A bending spindle carries this holder for two hardened pins, Ø12 m6 and 32 mm long, which take 8 mm wire between them and bend it with 51 N m. Heights are from the spindle's end face. The wire's centre is 36 mm up while bending. Before the spindle rises, the wire's underside is 48 mm up, and the pins must pass below it. The Ø60 spindle face has a central cross key, 10 mm wide and 45 long, standing 4 mm out, and four M6 threads on a Ø42 circle at 45° to the key. A second spindle with its own tool turns 81 mm away, so stay within a 40 mm radius. Scale drops on the tool. One per machine, 40 a year.

How far apart the pins stand decides their load. At 26 mm between centres there is a 14 mm gap for the wire. The pins touch it √(26² - 20²) = 16.6 mm apart along its length, so each sees 51 / 0.0166 = 3.1 kN. At 22 mm the force would rise to 5.6 kN.

The body is a Ø72 x 30 mm disc. Pins sunk 17 mm stand out 15 and end 45 mm up, 3 below the waiting wire. The wire's centre is 6 mm above the disc, which bends a pin with 3,100 x 6 / 170 = 109 MPa.

A slot 4.2 mm deep fits over the key and takes the torque, while four sunk M6 screws hold the disc down. It is turned from O1, milled and hardened. The pin holes are ground afterwards to 11.96 for a press fit.

The model, in build123d:

```python
"""Twin pin tool."""

import math
from build123d import *

CLEARANCE = {3: 3.4, 4: 4.5, 5: 5.5, 6: 6.6, 8: 9, 10: 11, 12: 13.5, 16: 17.5}
SPOT_FACE = {5: 9.5, 6: 11, 8: 15, 10: 18, 12: 20}
PRESS = 0.04  # a seat is so much under what is pressed into it
LEAD = 0.5  # lead-in chamfer
TOOL_D = 72
TOOL_T = 30
TOOL_SCREW_R = 21
FINGER_D = 12
PIN_IN = 17
TWIN_PIN_R = 13
CROSS_KEY = (10, 8, 45)
DOWN = (Align.CENTER, Align.CENTER, Align.MAX)


def ring(radius, angles, centre=(0, 0)):
    return [(centre[0] + radius * math.cos(math.radians(a)), centre[1] + radius * math.sin(math.radians(a))) for a in angles]


def corners(circle_d, centre=(0, 0)):
    return ring(circle_d / 2, (45, 135, 225, 315), centre)


def seats(points, z=0, way=1):
    """Places on the level z that look up, or down."""
    return [Location((x, y, z), (0 if way > 0 else 180, 0, 0)) for x, y in points]


def rounded(*points):
    """A face through corners (x, y) or (x, y, radius)."""
    edges, ends = [], []
    for before, corner, after in zip(points[-1:] + points[:-1], points, points[1:] + points[:1]):
        at = Vector(*corner[:2])
        a, b = (Vector(*before[:2]) - at).normalized(), (Vector(*after[:2]) - at).normalized()
        radius, half = corner[2] if len(corner) > 2 else 0, math.radians(a.get_angle(b)) / 2
        reach = radius / math.tan(half) if radius else 0
        ends.append((at + a * reach, at + b * reach))
        if radius:
            edges.append(Edge.make_three_point_arc(ends[-1][0], at + (a + b).normalized() * (radius / math.sin(half) - radius), ends[-1][1]))
    edges += [Edge.make_line(a[1], b[0]) for a, b in zip(ends, ends[1:] + ends[:1]) if (a[1] - b[0]).length > 1e-6]
    face = Face(Wire.combine(edges)[0])
    return face if face.normal_at().Z > 0 else -face


def panel(x0, x1, y0, y1, radius=0):
    return rounded((x0, y0, radius), (x1, y0, radius), (x1, y1, radius), (x0, y1, radius))


def slab(face, z0, z1, mode=Mode.ADD):
    extrude(Pos(0, 0, z0) * face, amount=z1 - z0, dir=(0, 0, 1), mode=mode)


def turned(*points, at=(0, 0), mode=Mode.ADD):
    """Revolves a profile of (radius, z) about an upright axis."""
    revolve(Pos(*at, 0) * (Plane.XZ * rounded(*points)), Axis((*at, 0), (0, 0, 1)), mode=mode)


def bore(places, d, depth, lead=0):
    with Locations(*places):
        Cylinder(d / 2, depth, align=DOWN, mode=Mode.SUBTRACT)
        if lead:
            Cone(d / 2, d / 2 + lead, lead, align=DOWN, mode=Mode.SUBTRACT)


def counterbore(places, size, depth, sunk):
    bore(places, CLEARANCE[size], depth)
    bore(places, SPOT_FACE[size], sunk)


def cross_slot(z0, z1):
    slab(panel(-CROSS_KEY[0] / 2 - 0.02, CROSS_KEY[0] / 2 + 0.02, -CROSS_KEY[2] / 2 - 0.5, CROSS_KEY[2] / 2 + 0.5, CROSS_KEY[0] / 2 + 0.02), z0, z1, Mode.SUBTRACT)


def tool_disc():
    turned((0, 0), (TOOL_D / 2 - LEAD, 0), (TOOL_D / 2, LEAD), (TOOL_D / 2, TOOL_T - 2), (TOOL_D / 2 - 2, TOOL_T), (0, TOOL_T))
    cross_slot(0, CROSS_KEY[1] / 2 + 0.2)
    counterbore(seats(corners(2 * TOOL_SCREW_R), TOOL_T), 6, TOOL_T, 8)


with BuildPart() as tool:
    tool_disc()
    bore(seats([(-TWIN_PIN_R, 0), (TWIN_PIN_R, 0)], TOOL_T), FINGER_D - PRESS, PIN_IN, LEAD)

result = tool.part
```
